This cover closes one end of a portable chain hoist's body, at IP54. Datum: centre of the housing's joint face; x outward, y level, z up.

- Housing: corners at (±100, ±63), sides crowned to y ±105.5 and z ±73.5; M5 threads at (±93.5, ±56). A sponge gasket needs a 1 mm gap.
- Heat sink, carried by the cover: base 145 × 90 mm from x = 62.8 to 67.8; eleven 3 mm fins at 13.6 mm pitch, tips at x = 73, ends milled back to z = ±40 on the middle fin and ±36.3 on the outermost. M4 threads at (±20.4, ±34). At (±54.4, ±22.5), M3 screws come from inside through 7 mm pockets, 2 mm deep; the fins are notched there, 13.5 mm across. A heat-conducting gasket needs 1.2 mm.

The sink reaches an estimated 100 °C. The cover spreads its heat and must be earthed. Nothing may pass x = 100.

We need 4,000 a year, and 4,000 more for the other end, where an M16 × 1.5 gland at (89.5, 0) takes a 28 mm socket.

Both ends together need 8,000 a year of one thin, slotted shell. That pays for a die: A380, cast along x with walls of about 2 mm, painted outside.

The gland's boss is cored from inside to a 2 mm skin. This cover stays shut; the other is drilled, and its 6.5 mm boss holds 6.5 / 1.5 = 4.3 turns of thread. The bay is 31 mm wide for the socket.

Four feet, 1 mm high, stand on the housing, and four lands, 1.2 mm high, on the sink. They fix the squeeze of both gaskets and carry screw force and earth through bare metal.

The fins pass through slots with 0.4 mm of play. At 75 mm long, the cover's rim and four bumpers stand 2 mm beyond the tips and take the knocks. Each bumper also gives depth to the M3 thread behind it: post and skin measure 3.2 + 2 = 5.2 mm, but the drilled hole needs 7.5 mm.

The rim does not keep fingers off the fins: the tips lie only 2 mm deep, and bare metal at 100 °C burns at a touch. So each long side carries a hot-surface sign (ISO 7010 W017), 25 mm high, beside the groove: the hoist hangs overhead, and from below the upper side is hidden. The sign is a polyester label good for 120 °C, stuck on the paint in the 50 mm between flange and shoulder. It only warns: the fins can still be touched.

CAD program (build123d, mm):

```python
"""End cover. At this end it is fitted with the program's z down, half a turn about y from the gland's end."""

from functools import cache
from math import copysign, radians, tan
from build123d import *

DRILL_POINT = 140
PITCHES, CLEAR = {3: 0.5, 4: 0.7, 5: 0.8}, {3: 3.4, 4: 4.5, 5: 5.5}  # coarse threads and their clearance holes
SPONGE_GAP = 1
BODY_SECTION, BODY_CORNER = (100, 63, 105.5, 73.5), 4  # corner y and z, crown y and z
BOSS_DRAFT = 3
CORNER_SCREWS = [(y, z) for y in (-93.5, 93.5) for z in (-56, 56)]
COVER_FLANGE, COVER_SHOULDER, COVER_LENGTH, COVER_WALL, PIN_DRAFT = 15, 65.5, 75, 2, 7
COVER_ROWS = [(COVER_FLANGE, (95, 60.5, 101, 71.5)), (COVER_SHOULDER, (91.5, 57.5, 96.5, 66.5)), (COVER_LENGTH, (86, 46, 88, 52))]
NOTCH_Y, NOTCH_Z, LEDGE_SLOPE = (84.2, 82.8), (49.5, 45), 24
GROOVE_HALF, GROOVE_Z, FLANGE_BLEND, COVER_BLENDS = 8, (66, 57), 0.8, (0.9, 1)  # blends outside and inside
WINDOW, WINDOW_DEPTH = (71, 37, 71, 41), 4
GLAND_Y, GLAND_X, GLAND_BAY = 89.5, 63, (75.4, 15.5)  # the bay takes a socket 28 across
GLAND_BOSS = 22
SCREW_SEAT, COVER_BOSS = 9.5, 13
COVER_FOOT, SINK_LAND, BAY_FLOOR, GLAND_CORE = 8.5, (16, 6.8, 30), 6.5, 13.2  # a land's length, width and z
GATE_LAND = ((SPONGE_GAP, 5), (-9, 9), (-73.55, -72.5))  # x, y and z of the flat where the gate is trimmed
FIN_PITCH = 13.6
FIN_T = 3
FIN_COUNT = 11
FIN_GAP = 1
FINS = [FIN_PITCH * (k - FIN_COUNT // 2) for k in range(FIN_COUNT)]
BUMPERS, BUMPER_D = [(k * FIN_PITCH, z) for k in (-4, 4) for z in (-22.5, 22.5)], 11.5
SINK_SCREWS = [(k * FIN_PITCH, z) for k in (-1.5, 1.5) for z in (-34, 34)]
SINK_SIZE = (145, 90)
SINK_BASE = 5
SINK_GAP = 1.2
WINDOW_FLOOR = COVER_LENGTH - WINDOW_DEPTH - COVER_WALL
SINK_X = (WINDOW_FLOOR - SINK_GAP - SINK_BASE, WINDOW_FLOOR - SINK_GAP)
BUMPER_POST, POST_POCKET, BUMPER_THREAD = 6, (7, 2), 6  # behind each bumper a tapped post stands in a pocket of the sink, and holds the sink's ends to the gasket
POST_X = SINK_X[1] - POST_POCKET[1]
SLOT_DRAFT = 5
CUT, CLIP = Mode.SUBTRACT, Mode.INTERSECT


def axial(centre=(0, 0), x=0):
    """A plane across x, whose normal is +x; centre is its y and z."""
    return Plane((x, *centre), x_dir=(0, 1, 0), z_dir=(1, 0, 0))


def turned(profile, at=Plane.XY, mode=Mode.ADD):
    """Revolves (radius, height) corners about the normal of one plane or several. A pair of points is an arc through the first; a third number rounds that corner."""
    with BuildSketch() as half:
        with BuildLine():
            here = profile[0][:2]
            for step in [*profile[1:], profile[0]]:
                if isinstance(step[0], tuple):
                    ThreePointArc(here, *step[:2])
                    here = step[1]
                else:
                    Line(here, step[:2])
                    here = step[:2]
        make_face()
        for corner in profile:
            if len(corner) > 2:
                fillet(half.vertices().sort_by_distance(corner[1] if isinstance(corner[0], tuple) else corner[:2])[0], corner[2])
    solid = revolve(Plane.XZ * half.sketch, Axis.Z, mode=Mode.PRIVATE).solid()
    add([solid.moved(plane.location) for plane in (at if isinstance(at, list) else [at])], mode=mode)


def boss(d, start, end, at=Plane.XY, draft=0, mode=Mode.ADD):
    """A round of diameter d at start, which widens toward end by the draft."""
    turned([(0, start), (d / 2, start), (d / 2 + abs(end - start) * tan(radians(draft)), end), (0, end)], at, mode)


def bore(d, start, end, at=Plane.XY, draft=0):
    boss(d, start, end, at, draft, CUT)


def drilled(d, start, end, at=Plane.XY):
    """A blind hole that ends in the drill's point."""
    turned([(0, start), (d / 2, start), (d / 2, end), (0, end + copysign(d / 2 / tan(radians(DRILL_POINT / 2)), end - start))], at, CUT)


def prism(outline, start, end, at=Plane.XY, mode=Mode.ADD):
    extrude(at.offset(start) * outline, end - start, dir=at.z_dir, mode=mode)


def drafted(outline, start, end, angle, at=Plane.XY, mode=Mode.ADD, edge=0):
    """Prisms that widen toward end by the angle, with their edge at start rounded."""
    foot, forms = Plane(at.offset(start).origin, z_dir=at.z_dir * copysign(1, end - start)), []
    for face in outline.faces():
        with BuildPart() as form:
            prism(face, start, end, at)
            if angle:
                draft(form.faces().filter_by(at, reverse=True), foot, -angle)
            if edge:
                fillet(form.edges().group_by(Axis(foot.origin, foot.z_dir))[0], edge)
        forms.append(form.part)
    add(forms, mode=mode)


def lofted(rows, at=Plane.XY, mode=Mode.ADD, ruled=True):
    loft([(at.offset(height) * outline).face() for height, outline in rows], ruled=ruled, mode=mode)


def block(x, y, z, mode=Mode.ADD):
    add(Solid.make_box(abs(x[1] - x[0]), abs(y[1] - y[0]), abs(z[1] - z[0]), Plane((min(x), min(y), min(z)))), mode=mode)


def rounded(w, h, r, centre=(0, 0)):
    with BuildSketch() as outline:
        with Locations(centre):
            RectangleRounded(w, h, r)
    return outline.sketch


def stadium(length, width, centre=(0, 0), angle=0):
    with BuildSketch() as outline:
        with Locations(centre):
            SlotOverall(length, width, rotation=angle)
    return outline.sketch


def disc(d, centre=(0, 0)):
    with BuildSketch() as outline:
        with Locations(centre):
            Circle(d / 2)
    return outline.sketch


def rolled(outline, islands, radius):
    """What a disc of that radius sweeps while its centre stays inside the outline and off the islands."""
    with BuildSketch() as swept:
        add(outline)
        add(islands, mode=CUT)
        offset(amount=radius)
    return swept.sketch


def figure(*corners):
    """A polygon; a third number rounds that corner."""
    with BuildSketch() as outline:
        with BuildLine():
            Polyline([c[:2] for c in corners], close=True)
        make_face()
        for c in corners:
            if len(c) > 2:
                fillet(outline.vertices().sort_by_distance(c[:2])[0], c[2])
    return outline.sketch


def barrel(section, less=0, corner=0):
    """Four crowned sides from corner y and z and crown y and z; less draws each side in by that much."""
    w, h, crown_w, crown_h = section
    with BuildSketch() as outline:
        with BuildLine():
            for s in (1, -1):
                ThreePointArc((s * w, s * h), (0, s * crown_h), (-s * w, s * h))
                if crown_w > w:
                    ThreePointArc((s * w, -s * h), (s * crown_w, 0), (s * w, s * h))
                else:
                    Line((s * w, -s * h), (s * w, s * h))
        make_face()
        if less:
            offset(amount=-less, kind=Kind.INTERSECTION)
        if corner:
            fillet(outline.vertices(), corner)
    return outline.sketch


def flange_room(less, more=0):
    """The room inside a cover's flange, between the four screw bosses, whose radius is larger by more."""
    return rolled(barrel(BODY_SECTION, less + 1), [disc(COVER_BOSS + 2 * more + 2, at) for at in CORNER_SCREWS], 1)


@cache
def cover_form(less):
    """The solid form of an end cover, or with less = wall the room inside it."""
    flange, far = COVER_FLANGE - less, COVER_LENGTH + 1
    rows = [(x - less * part, barrel(section, less * lean)) for (x, section), part, lean in zip(COVER_ROWS, (1, 0.5, 1), (1, 1, 0.6))]
    half, bay_y, bay_z = GROOVE_HALF + less, GLAND_BAY[0] - 0.9 * less, GLAND_BAY[1] + less
    with BuildPart() as hollows:
        for sz in (1, -1):
            for sy in (1, -1):
                lofted([(x, figure(*[(sy * a, sz * b) for a, b in ((y - less, z - less), (y + 30, z - less - (30 + less) * tan(radians(LEDGE_SLOPE))), (y + 30, 80), (y - less, 80))]))
                        for x, y, z in zip((flange, far), NOTCH_Y, NOTCH_Z)], axial())
            lofted([(x, figure((-half - flare, sz * (z - less)), (half + flare, sz * (z - less)), (half + flare + 2, sz * (z + 14)), (-half - flare - 2, sz * (z + 14))))
                    for x, z, flare in zip((flange, far), GROOVE_Z, (0, 0.5))], axial())
        drafted(rounded(40, 2 * bay_z, 2, (bay_y + 20, 0)), GLAND_X - BAY_FLOOR * bool(less), far, 2.4 if less else 1.5, axial())
        drafted(barrel(WINDOW, 0.2 - 1.5 * less, 1 + less), COVER_LENGTH - WINDOW_DEPTH - less, far, SLOT_DRAFT, axial())
    with BuildPart() as form:
        lofted(rows, axial())
        add(hollows.part, mode=CUT)
        if less:
            drafted(flange_room(less + 1, 0.6), flange, 0, 2.8, axial(), edge=FLANGE_BLEND)
        else:
            drafted(barrel(BODY_SECTION, 0.35, BODY_CORNER - 0.35), flange, SPONGE_GAP, 1.4, axial(), edge=FLANGE_BLEND)
        fillet([edge for edge in form.edges() if edge.center().X > COVER_FLANGE + 1], COVER_BLENDS[bool(less)])
        boss(GLAND_BOSS - 1.7 * less, GLAND_X - BAY_FLOOR * bool(less), flange, Plane((0, GLAND_Y, 0), (0, -1, 0), (1, 0, 0)), BOSS_DRAFT)
        if not less:
            fillet(form.faces().filter_by(Plane.YZ).sort_by(Axis.X)[1].inner_wires()[0].edges(), FLANGE_BLEND)
    return form.part


@cache
def cover_outside():
    """The form with its screw seats, the slots for the heat sink's fins, and four bumpers that guard them."""
    r, face = BUMPER_D / 2 - 0.25, COVER_LENGTH - WINDOW_DEPTH
    with BuildPart() as outside:
        add(cover_form(0))
        block(*GATE_LAND)
        turned([(0, SCREW_SEAT), (4.7, SCREW_SEAT), (5.1, COVER_FLANGE), (0, COVER_FLANGE)], [axial(at) for at in CORNER_SCREWS], CUT)
        drafted(fin_field(0.4), WINDOW_FLOOR, WINDOW_FLOOR + COVER_WALL + 0.2, PIN_DRAFT, axial(), CUT)
        turned([(0, WINDOW_FLOOR), (r + 0.85, WINDOW_FLOOR), (r + 0.7, face), (r + 0.15, face, 0.55), (r, COVER_LENGTH, 0.8), (0, COVER_LENGTH)], [axial(at) for at in BUMPERS])
        bore(CLEAR[4], WINDOW_FLOOR, COVER_LENGTH, [axial(at) for at in SINK_SCREWS], PIN_DRAFT)
    return outside.part


@cache
def cover_inside():
    with BuildPart() as inside:
        add(cover_form(COVER_WALL))
        boss(CLEAR[5], SCREW_SEAT, 0, [axial(at) for at in CORNER_SCREWS], BOSS_DRAFT)
        drafted(disc(GLAND_CORE), GLAND_X - COVER_WALL, GLAND_X - BAY_FLOOR, SLOT_DRAFT, axial((GLAND_Y, 0)), edge=FLANGE_BLEND)
    return inside.part


def sink_lands(more=0):
    length, width, z = SINK_LAND
    return Sketch([stadium(length + 2 * more, width + 2 * more, (y, copysign(z, side)), 90).face() for y, side in SINK_SCREWS])


@cache
def cover_stops():
    """Feet on the housing, and lands and posts on the heat sink: they set the gaskets' squeeze, and carry the screws' force, heat and earth."""
    corners = [axial(at) for at in CORNER_SCREWS]
    with BuildPart() as stops:
        boss(COVER_FOOT, 0, SPONGE_GAP, corners, 10)
        bore(CLEAR[5], SCREW_SEAT, 0, corners, BOSS_DRAFT)
        drafted(sink_lands(), SINK_X[1], WINDOW_FLOOR, 10, axial())
        bore(CLEAR[4], WINDOW_FLOOR, SINK_X[1], [axial(at) for at in SINK_SCREWS], 10)
        boss(BUMPER_POST, POST_X, WINDOW_FLOOR, [axial(at) for at in BUMPERS], SLOT_DRAFT)
    return stops.part


@cache
def make_end_cover():
    """Die-cast along x; its whole skin gives off the heat of the sink behind it."""
    # After painting, a hot-surface label goes on each long side, its middle at x = 40, y = 30
    posts = [axial(at) for at in BUMPERS]
    with BuildPart() as cover:
        add(cover_outside())
        add(cover_inside(), mode=CUT)
        add(cover_stops())
        bore(3, POST_X, POST_X + BUMPER_THREAD, posts)
        drilled(3 - PITCHES[3], POST_X, POST_X + BUMPER_THREAD + 2 * PITCHES[3], posts)
    return cover.part


def fin_field(play):
    """The fins as seen from the end, or with play their slots."""
    window = barrel(WINDOW, FIN_GAP - play)
    with BuildSketch() as field:
        with Locations([(y, 0) for y in FINS]):
            Rectangle(FIN_T + 2 * play, SINK_SIZE[1])
        add(window, mode=CLIP)
        with Locations(BUMPERS):
            Circle(BUMPER_D / 2 + FIN_GAP - play, mode=CUT)
    return field.sketch


result = make_end_cover()
```
